- Covers a thermal switch and its live terminals on the side of a vacuum pump.
- Datum: front face of the fixed back plate, 64 × 77 mm, heights outward from it.
- Two threaded posts, M4, stand on the long centre line at ±20 mm and end at 25 mm. The cover is screwed to them.
- The switch's 13 mm neck ends at 25 mm. Its reset button, 6 mm wide, ends at 27 mm and must be pressed with the cover on.
- A cable gland, up to 17.3 mm across, leaves through one long side, 18 mm below centre and 11 mm up. It sits on a fixed tab whose outer face is 29.2 mm from the centre line. The cover must come off without disturbing it.
- Warm, dry surroundings. 300 a year.

The cover has to lift straight off while the gland stays, so the gland gets an open notch instead of a hole. It is 18 mm wide, runs in from the rim and ends 20 mm up.

A deep, seamless box suits drawing from 1 mm aluminium 3003, which draws well once annealed. It measures 61 × 74 mm and stands 26 mm high. The upright corners have 8 mm radius and the roof's edge 5 mm, so the sheet can flow without tearing. The openings are pierced afterwards.

The roof's inner face rests on the posts at 25 mm. The rim then hangs 0.3 mm clear of the back plate, so the screws clamp on the posts and cannot bend the walls. The side wall also clears the gland's tab by 0.3 mm.

A 14 mm window lets the button stand 1 mm proud, within reach of a finger. Two 4.5 mm holes take the screws.

The model, in OpenSCAD:

```openscad
// Box cover.

$fn = 96;

eps = 0.01;
CORNER_FN = 48;  // facets round a full corner circle
EDGE_STEPS = 8;  // facets across the rounded top edge

CLEAR_4 = 4.5;  // clearance hole
ENTRY_NOTCH = 18;
BOX_ENTRY_Y = -18;
BOX_ENTRY_UP = 11;
BOX_W = 61;
BOX_H = 74;
BOX_DEEP = 26;
BOX_T = 1;
BOX_CORNER = 8;
BOX_EDGE = 5;
BOX_POSTS = [-20, 20];
BOX_WINDOW = 14;
BOX_GAP = 0.3;  // the cover sits on its posts, clear of the back and its tab

// One upright corner, its top edge rounded.
module corner_post(r, edge, bottom, top) {
    rotate_extrude($fn = CORNER_FN)
        polygon(concat(
            [[0, bottom], [r, bottom]],
            [for (i = [0 : EDGE_STEPS])
                let (a = 90 * i / EDGE_STEPS)
                [r - edge + edge * cos(a), top - edge + edge * sin(a)]],
            [[0, top]]
        ));
}

// The box cover as a solid, so far inside its outer face.
module box_form(inset, bottom = BOX_GAP) {
    x = BOX_W / 2 - BOX_CORNER;
    y = BOX_H / 2 - BOX_CORNER;
    hull()
        for (sx = [-1, 1], sy = [-1, 1])
            translate([sx * x, sy * y, 0])
                corner_post(BOX_CORNER - inset, BOX_EDGE - inset,
                            bottom, BOX_DEEP - inset);
}

module cover() {
    difference() {
        box_form(0);
        box_form(BOX_T, BOX_GAP - eps);
        cylinder(d = BOX_WINDOW, h = BOX_DEEP + 1);
        for (y = BOX_POSTS)
            translate([0, y, 0])
                cylinder(d = CLEAR_4, h = BOX_DEEP + 1);
        // cable entry, through the +x wall only
        rotate([90, 0, 90])
            linear_extrude(BOX_W)
                hull()
                    for (z = [0, BOX_ENTRY_UP])
                        translate([BOX_ENTRY_Y, z])
                            circle(d = ENTRY_NOTCH);
    }
}

cover();
```
